- Job: closes the bumper of a floor robot from below, guides it on the chassis and stops it after 4 mm of travel.
- Datum: the axis of the bumper's round skin; floor z = 0, nose toward −x.
- Bumper: lower edge at z 22, outer radius 150.4, wall 3. Six bosses for 2.2 × 13 tapping screws: radius 145 at ±11.5° and ±52° from the nose, 145.8 at ±86.5°. Each end lies on a line that runs inward from x 0, y ±150.5 and slants 29° toward the nose.
- Chassis, bumper out: rim of radius 140.5 about x +2.8, underside z 15.2, top 18.2. Slots 7.6 long run back from x −120 at y ±64.4 (6.4 wide) and from x −12.8 at y ±136.2 (3.6 wide).
- Floor sensors need a free view behind x −140 for |y| < 16, and inside radius 142 from x −55 to −18. Their three wells, 27.4 × 10.9 with corners of 1.7, hang from the chassis down to z 12.8, and the strip must clear them over its whole travel. With the bumper out, their middles lie at radius 133.6 about x +2.8, at 0 and ±76.5° from the nose, long sides along the rim.
- Stay 12 mm above the floor.
- Knocks: 2.5 kg at 0.3 m/s, 0.11 J.
- 100,000 a year.

The strip has to be a rim, a guide and a buffer at once, which suits one ABS injection moulding. An upright wall carries on the bumper's skin from z 22 down to 12.5, and a ledge 1.8 thick turns inward to radius 138.5. The ledge is cut back at the nose and both flanks to leave the sensors their view and their wells room. At the flanks the room is short: with the bumper out, a ledge that began at x −16.5 would touch the well with its corner, and a rear tab 9 mm wide, like the front ones, would pass it by only 0.1 mm. So the flank cuts run on to x −15.5 and the rear tabs are 8 mm wide, which leaves about 0.6 mm.

Four tabs carry pegs of 3.2 mm that stand in the slots. At rest the pegs lie against the slots' front ends, so the bumper can't come off. The front slots leave 1.6 mm on each side, which lets a knock from one side turn the bumper.

The pegs shouldn't take the blow. Ribs 2.4 thick at y ±38 and ±92 are cut to the chassis's radius and meet its rim after exactly 4 mm, while the slots allow 4.4.

The screws pass through columns of 4.8 mm, each tied to the wall by a rib, with their heads sunk 1.4 mm into the underside.

The part in build123d (millimetres):

```python
"""Bumper strip."""

import math
from functools import cache
from build123d import *

DRAFT = 0.6
LEFT, RIGHT = SIDES = (-1, 1)
CLEAR = 2.5
SPOT = 4.6
BOSS = 4.2
SPOT_DEPTH = 1.4
SKIN_R, SKIN_Z, SKIN_DRAFT = 150.5, 16, 0.85
SHOULDER_Z = 62.5
GAP_X, GAP_SLANT = 5.6, 29
BELLY_Z = 10
FRONT_R, JOINT_Z = 140.5, 18.2
BUMPER_X, BUMPER_TRAVEL, BUMPER_WALL = -2.8, 4, 3
STRIP_Z, STRIP_T, BUMPER_Z, STRIP_R = 12.5, 1.8, 22, 138.5
STRIP_SCREWS = [(145, 11.5), (145, 52), (145.8, 86.5)]  # radius, degrees from the nose
PEGS, PEG_D = [(-118.4, 64.4), (-11.2, 136.2)], 3.2
BUMPER_STOPS = (38, 92)
SUB, COMMON = Mode.SUBTRACT, Mode.INTERSECT
SIDE = Plane.XZ


def slope(degrees):
    return math.tan(math.radians(degrees))


def polar(r, degrees):
    return r * math.cos(math.radians(degrees)), r * math.sin(math.radians(degrees))


def from_nose(r, degrees):
    return polar(r, 180 - degrees)


def mirrored(places):
    return [(x, side * y, *rest) for side in SIDES for x, y, *rest in places]


def symmetric(half):
    return half + [(x, -y) for x, y in reversed(half)]


def skin(z):
    """The radius of the side wall at height z."""
    return SKIN_R - (z - SKIN_Z) * slope(SKIN_DRAFT)


def rect(x0, x1, y0, y1, r=0.0):
    with BuildSketch() as sketch:
        with Locations(((x0 + x1) / 2, (y0 + y1) / 2)):
            Rectangle(abs(x1 - x0), abs(y1 - y0))
        if r:
            fillet(sketch.vertices(), r)
    return sketch.sketch


def discs(d, places=((0, 0),)):
    with BuildSketch() as sketch:
        with Locations(*places):
            Circle(d / 2)
    return sketch.sketch


def contour(points, r=0.0):
    """A closed outline. A point of four numbers is reached by an arc through the first two."""
    with BuildSketch() as sketch:
        with BuildLine():
            for last, point in zip(points[-1:] + points, points):
                if len(point) == 4:
                    ThreePointArc(last[-2:], point[:2], point[2:])
                else:
                    Line(last[-2:], point)
        make_face()
        if r:
            fillet(sketch.vertices(), r)
    return sketch.sketch


def both(profile):
    return profile + profile.mirror(SIDE)


def prism(profile, start, end, angle=DRAFT, on=Plane.XY):
    """The profile extruded along the plane's normal from start to end, narrowing by the draft angle."""
    way = math.copysign(1, end - start)
    with BuildPart() as body:
        extrude(Pos(0, 0, start) * profile, amount=abs(end - start), dir=(0, 0, way))
    solids = body.solids()
    if angle:
        neutral = Plane((0, 0, start), z_dir=(0, 0, way))
        solids = [s.draft([f for f in s.faces() if abs(f.normal_at().Z) < 0.5], neutral, angle) for s in solids]
    return Part([on.location * s for s in solids])


def round_body(profile, on=Plane.XY):
    """The profile (radius, height) revolved about the plane's normal."""
    with BuildPart() as body:
        revolve(SIDE * contour(profile), axis=Axis.Z)
    return on.location * body.part


def pull(profile, start, end, angle=DRAFT, mode=Mode.ADD, on=Plane.XY):
    add(prism(profile, start, end, angle, on), mode=mode)


def posts(d, places, start, end, angle=DRAFT, mode=Mode.ADD, on=Plane.XY):
    pull(discs(d, [p[:2] for p in places]), start, end, angle, mode, on)


def holes(d, places, start, end, angle=0.0, on=Plane.XY):
    posts(d, places, start, end, angle, SUB, on)


def bearing_to(a, b):
    return math.degrees(math.atan2(b[1] - a[1], b[0] - a[0]))


def facing_out(r, degrees, z=0.0):
    """A place on the front half, with x along the rim and y pointing outward."""
    return Rot(0, 0, 90 - degrees) * Pos(0, r, z)


def gap_line(y, x=GAP_X):
    """A point of the slanted line on which the rear wall, or the bumper, ends."""
    return x - (SKIN_R - y) * slope(GAP_SLANT), y


def front_half():
    return contour(symmetric([(-200, 160), gap_line(160, 0), gap_line(125, 0)]))


def skin_body(inset, z0=BELLY_Z, z1=SHOULDER_Z):
    return round_body([(0, z0), (skin(z0) - inset, z0), (skin(z1) - inset, z1), (0, z1)])


def strip_screws():
    return mirrored([from_nose(r, angle) for r, angle in STRIP_SCREWS])


def screw_columns(d):
    """Bosses of the strip's screws, each tied fully to the wall."""
    return both(sum((facing_out(r, angle) * (discs(d) + rect(-1.3, 1.3, 0, SKIN_R - r - 1.5)) for r, angle in STRIP_SCREWS), Sketch()))


@cache
def make_bumper_strip():
    top, pegs = STRIP_Z + STRIP_T, mirrored(PEGS)
    reliefs = rect(-141, 0, -17.5, 17.5, 2.5) + (discs(2 * 142.4) & both(rect(-57, -15.5, 100, 160)))
    with BuildPart() as strip:
        add(skin_body(0, STRIP_Z, BUMPER_Z))
        holes(2 * (skin(top) - BUMPER_WALL), [(0, 0)], top, BUMPER_Z, -DRAFT)
        pull(discs(2 * STRIP_R) + reliefs, STRIP_Z, top, 0, SUB)
        for (x, y), width in zip(PEGS, (9, 8)):  # tabs under the chassis, with the pegs that run in its slots; the rear ones are narrower to clear the sensors' wells
            pull(both(facing_out(math.hypot(x, y), 180 - bearing_to((0, 0), (x, y))) * rect(-width / 2, width / 2, -PEG_D / 2 - 0.1, 8, 1.5)), STRIP_Z, top, 0)
        pull(front_half(), BUMPER_Z, STRIP_Z - 1, -DRAFT, COMMON)
        posts(PEG_D, pegs, top, JOINT_Z - 0.3)
        for y in BUMPER_STOPS:  # ribs that take a knock to the chassis's rim
            rib = rect(-SKIN_R, 0, y - 1.2, y + 1.2) - discs(2 * FRONT_R, [(-BUMPER_X - BUMPER_TRAVEL, 0)])
            pull(both(rib & discs(2 * SKIN_R - 3)), top, JOINT_Z - 0.3)
        pull(screw_columns(BOSS + 0.6), top, BUMPER_Z)
        holes(CLEAR + 0.2, strip_screws(), STRIP_Z, BUMPER_Z, DRAFT)
        holes(SPOT, strip_screws(), STRIP_Z, STRIP_Z + SPOT_DEPTH)
    return strip.part


result = make_bumper_strip()
```
